- The thumb presses this button to throw off a pipette's tip: 30 N at most, 6 mm down, some hundreds of times a day.
- Datum: its underside at rest, on the axis of the rod that it drives.
- Rod: steel, 3 mm, ends 16 mm above the datum, knurled over its top 8 mm. The button must stay on it for good.
- Handle bore: 9.45 mm at the shoulder, z 6.5, narrowing to 9.2 mm at z −6.
- A slot opens the front of that bore, 7.65 mm wide at the shoulder and 7.4 mm at z −6. The button mustn't turn.
- Above the shoulder the handle's wall stands 4.7 mm in front of the axis.
- Gloved thumbs, ethanol wipes.
- 50,000 a year.

Acetal slides in the handle without grease and holds a press fit, so the button is one moulding.

The stem is 9.1 mm across under the head and tapers to 8.8 mm, which follows the bore and leaves 0.2 to 0.3 mm a side. Its front is squared, 7.2 mm wide at the top, and runs in the slot. That stops it turning.

The thumb pad is 11.5 × 10.6 mm, cut flat 4.5 mm in front of the axis to pass the handle's wall. Its top falls about 2 mm to the rear. The pad starts at 16.3 mm, so 6 mm of travel still leaves 3.8 mm over the shoulder. A thumb is wider than the pad and bears on its top rim through the glove, at up to 30 N and some hundreds of times a day. A sharp rim would dig in, so it is rounded to 0.5 mm all round; it is lowest at the rear, at about 0.9 mm, so the radius fits.

The hole is 2.92 mm, a press of 0.08 mm on the rod, but only over its upper 8 mm. The rod's knurl bites there and keeps the button on as the acetal creeps. Below that the hole opens to more than 4 mm, which keeps the press short. It leaves over 0.5 mm a side and so doesn't guide the rod: the press tool must hold rod and button in line.

The model, in FreeCAD:

```python
"""Ejector button."""

import FreeCAD as App
import Part
from FreeCAD import Vector
from math import cos, hypot, radians, sin, tan

DRAFT = 0.55
LEAN = tan(radians(DRAFT))
ROD_D = 3
KNURL_L = 8
PRESS = 0.08
SLOT_W = 6.6
EJECT_D = 9
THUMB_H = 19
THUMB_STEM = 16.3
THUMB_HOLE = 16
THUMB_RIM_R = 0.5


def drafted(d, z0, z1):
    """A round core or boss of diameter d at z0 that narrows toward z1."""
    h = abs(z1 - z0)
    return Part.makeCone(d / 2, d / 2 - LEAN * h, h, Vector(0, 0, z0), Vector(0, 0, 1 if z1 > z0 else -1))


def wedge(x0, x1, width, z0, z1):
    """A rectangular core or rib, of these sizes at z0, that narrows toward z1."""
    ends = []
    for z, s in ((z0, 0), (z1, LEAN * abs(z1 - z0))):
        a, b, y = x0 + s, x1 - s, width / 2 - s
        ends.append(Part.makePolygon([Vector(a, -y, z), Vector(b, -y, z), Vector(b, y, z), Vector(a, y, z), Vector(a, -y, z)]))
    return Part.makeLoft(ends, True, True)


def rim(inset, z):
    """The thumb plate's elliptic outline at height z, moved inward by inset."""
    a, b = 6, 5.3
    edges = []
    for start in (0, 90, 180, 270):
        points = []
        for step in range(0, 91, 3):
            t = radians(start + step)
            nx, ny = cos(t) / a, sin(t) / b
            n = hypot(nx, ny)
            points.append(Vector(1 + a * cos(t) - inset * nx / n, b * sin(t) - inset * ny / n, z))
        curve = Part.BSplineCurve()
        curve.interpolate(points)
        edges.append(curve.toShape())
    return Part.Wire(edges)


r, hole = EJECT_D / 2, (ROD_D - PRESS) / 2
button = drafted(EJECT_D + 0.1, THUMB_STEM, 0)
button = button.fuse(wedge(-r, 0, SLOT_W + 0.6, THUMB_STEM, 0))  # runs in the handle's slot, so that the button can't turn

# thumb plate, with 3 degrees of taper all round and a flat side at -r
plate = Part.makeLoft([rim(0, THUMB_STEM), rim(3 * tan(radians(3)), THUMB_STEM + 3)], True, True)
flat = Part.makeBox(4, 12, 12, Vector(-r - 4, -6, THUMB_STEM - 4))
flat.rotate(Vector(-r, 0, THUMB_STEM), Vector(0, 1, 0), 3)
button = button.fuse(plate.cut(flat)).removeSplitter()

# curved top
arc = Part.Arc(Vector(-5, -6, THUMB_H), Vector(2, -6, THUMB_H - 0.4), Vector(7.5, -6, THUMB_H - 2)).toShape()
sides = Part.makePolygon([
    Vector(7.5, -6, THUMB_H - 2),
    Vector(7.5, -6, THUMB_H + 2),
    Vector(-5, -6, THUMB_H + 2),
    Vector(-5, -6, THUMB_H),
])
top = Part.Face(Part.Wire([arc] + sides.Edges)).extrude(Vector(0, 12, 0))
button = button.cut(top)

# rounded top rim, since a thumb is wider than the pad and bears on it; no other edge lies wholly this high
top_rim = [e for e in button.Edges if all(v.Z > THUMB_STEM + THUMB_RIM_R for v in e.Vertexes)]
button = button.makeFillet(THUMB_RIM_R, top_rim)

button = button.cut(Part.makeCylinder(hole, THUMB_HOLE))
button = button.cut(drafted(4.2, 0, THUMB_HOLE - KNURL_L))

result = button.removeSplitter()
Part.show(result)
```
